- Purpose: let infrared game hits (940 nm, 38 kHz) from ahead and from the sides reach a receiver inside a toy drone's nose.
- Datum: centre of a round hole, on the inner face of the nose wall.
- The hole is 5.0 mm across and the wall 0.9 mm thick.
- The receiver's lens, a sphere of 2 mm radius on the same axis, has its front point 2.5 mm behind the datum. It must not be touched, as the nose wall is lifted off past it.
- The part goes in from inside the nose and must not be able to come out forward.
- No working load; fingers touch it. Dry rooms only.
- Quantity: 200,000 a year.

Light has to enter from the sides as well as from ahead, so the part stands out of the wall as a hemisphere. Diffusing polycarbonate scatters the light toward the lens and is tough enough for fingers. It is injection moulded, and a plain round shape needs no slide.

The neck is 4.94 mm across, which leaves 0.06 in the hole for glue. It runs 1 mm forward, just past the 0.9 wall, before the dome begins. A flange 5.74 across bears on the inside of the wall, so the part can't come out forward even if the glue lets go.

The wall is 1.1 mm all round, and the flange is as thick. That leaves more than 1 mm in front of the lens. The bore widens slightly to the rear to release the core.

CAD program (build123d, mm):

```python
"""Receiver dome. Forward is +z, from the face of its flange, which bears on the inside of the nose wall."""

from build123d import *

GLUE_PLAY = 0.06
EYE_D = 5
DOME_NECK = 1
DOME_WALL = 1.1

r = (EYE_D - GLUE_PLAY) / 2
with BuildPart() as dome:
    with BuildSketch(Plane.XZ):
        with BuildLine():
            CenterArc((0, DOME_NECK), r, 0, 90)
            Line((0, DOME_NECK + r), (0, DOME_NECK + r - DOME_WALL))
            CenterArc((0, DOME_NECK), r - DOME_WALL, 0, 90)
            Polyline((r - DOME_WALL, DOME_NECK), (r - DOME_WALL + 0.05, -DOME_WALL), (r + 0.4, -DOME_WALL), (r + 0.4, 0), (r, 0), (r, DOME_NECK))  # flange
        make_face()
    revolve(axis=Axis.Z)

result = dome.part
```
